We need the output shaft of a small rotary actuator, 3,000 a year. Heights are from the body's underside.

- Rear bush: bore 11.11 with 0.3 chamfers, from 1.12 to 10.65. Its top face takes the thrust.
- Pinion: bore 9.55 with 0.4 chamfers, 11.5 long, starting at 12.65, with a 3 × 3 × 10 key. It goes on from the output end.
- Front bush: bore 9.55, from 24.35 to 36.3.
- Output: 9.50 to 9.525 across, up to 61.7, with a 3/32 inch (2.38) square key 18.3 long, in line with the pinion's key.

The gate puts 1,112 N across the shaft at height 48.25 and 111 N down it, with 2.8 N m of torque, over about 10 degrees each way. The output end is bare and gets handled in dry warehouses.

Bending decides the material. At the middle of the front bush, 17.9 below the load, it is 1,112 × 17.9 / 84.4 = 236 MPa. Annealed 303 yields about there, so I turn the shaft from cold-drawn 303. It needs no plating on the bare end.

The output and front journal are one diameter, 9.51. The pinion slides over it and presses onto a seat of 9.57, an interference of 0.02. A solid collar, 14 across and 2 thick, stops the pinion and rests on the rear bush at about 3 MPa. A ring in a groove would do the same job but cut into the shaft. Behind the collar the journal grows to 11.07, and both collar corners have 0.3 radii.

The two keyseats are milled in line, 1.35 and 1.8 deep, and 0.02 narrow so that the keys stay put. The three diameters and the collar's faces are ground last.

The part in FreeCAD (millimetres):

```python
"""Shaft. Its rear end is on z = 0, 1.65 above the body's underside; the output end points up."""

import FreeCAD as App
import Part
from FreeCAD import Vector

PINION_PRESS = 0.02  # interference between two ground faces
PLAY = 0.04  # clearance of the running and slip fits, with the bushes pressed in
BLOCK_Z = 34.8
TUBE_Z = BLOCK_Z / 2
EDGE_BREAK = 0.2
PINION_W = 9.5
PINION_Z = TUBE_Z - PINION_W / 2
PINION_BORE = 9.55
PINION_KEY_W = 3
PINION_KEY_L = 10
PINION_KEYSEAT_DEPTH = 1.8
PINION_KEY_INSET = 0.5  # toward the rear, where the shaft is bent least
SHAFT_BORE = 9.55
SHAFT_D = SHAFT_BORE - PLAY  # 3/8 inch, +0 / -0.001, and nowhere thinner
SHAFT_OUT, SHAFT_CHAMFER = 26.9, 0.5
REAR_BORE = 11.11
COLLAR_D, COLLAR_T = 14, 2  # carries the shaft's thrust to the rear bush
COLLAR_Z = PINION_Z - COLLAR_T
JOURNAL_D = REAR_BORE - PLAY
JOURNAL_L, SHOULDER_R, SEAT_L = 9, 0.3, 11  # the pinion stops on the collar
SEAT_AT = JOURNAL_L + COLLAR_T
SHAFT_Z = COLLAR_Z - JOURNAL_L
SHAFT_L = BLOCK_Z + SHAFT_OUT - SHAFT_Z
KEY_W, KEY_L, KEY_INSET, KEYSEAT_DEPTH = 2.38, 18.3, 2, 1.35  # 3/32 inch square key, ANSI B17.1
KEY_PRESS = 0.02  # both keys sit tight in the shaft
KEY_AT = SHAFT_L - KEY_INSET - KEY_L / 2
PINION_KEY_AT = SEAT_AT + PINION_KEY_INSET + PINION_KEY_L / 2
SEAT_D = PINION_BORE + PINION_PRESS
KEYSEATS = ((SHAFT_D, KEY_AT, KEY_L, KEY_W - KEY_PRESS, KEYSEAT_DEPTH),
            (SEAT_D, PINION_KEY_AT, PINION_KEY_L, PINION_KEY_W - KEY_PRESS, PINION_KEYSEAT_DEPTH))


def rims(part, d):
    """The circular edges of diameter d, from the rear up."""
    edges = [e for e in part.Edges
             if isinstance(e.Curve, Part.Circle) and abs(2 * e.Curve.Radius - d) < 1e-4]
    return sorted(edges, key=lambda e: e.CenterOfMass.z)


def slot(y, at, length, width):
    """A face with round ends, lengthwise along z and centred on z = at."""
    r = width / 2
    low, high = at - length / 2 + r, at + length / 2 - r
    return Part.Face(Part.Wire([
        Part.LineSegment(Vector(r, y, low), Vector(r, y, high)).toShape(),
        Part.Arc(Vector(r, y, high), Vector(0, y, high + r), Vector(-r, y, high)).toShape(),
        Part.LineSegment(Vector(-r, y, high), Vector(-r, y, low)).toShape(),
        Part.Arc(Vector(-r, y, low), Vector(0, y, low - r), Vector(r, y, low)).toShape(),
    ]))


seat_end = SEAT_AT + SEAT_L
shaft = Part.makeCylinder(JOURNAL_D / 2, JOURNAL_L).multiFuse([
    Part.makeCylinder(COLLAR_D / 2, COLLAR_T, Vector(0, 0, JOURNAL_L)),
    Part.makeCylinder(SEAT_D / 2, SEAT_L, Vector(0, 0, SEAT_AT)),
    Part.makeCylinder(SHAFT_D / 2, SHAFT_L - seat_end, Vector(0, 0, seat_end)),
]).removeSplitter()
shaft = shaft.makeFillet(SHOULDER_R, [rims(shaft, JOURNAL_D)[-1], rims(shaft, SEAT_D)[0]])
shaft = shaft.makeChamfer(EDGE_BREAK, rims(shaft, COLLAR_D))
shaft = shaft.makeChamfer(SHAFT_CHAMFER, [rims(shaft, JOURNAL_D)[0], rims(shaft, SHAFT_D)[-1]])

# Keyseats of the output and of the pinion, in line
for d, at, length, width, depth in KEYSEATS:
    shaft = shaft.cut(slot(d / 2, at, length, width).extrude(Vector(0, -depth, 0)))

result = shaft
Part.show(result)
```
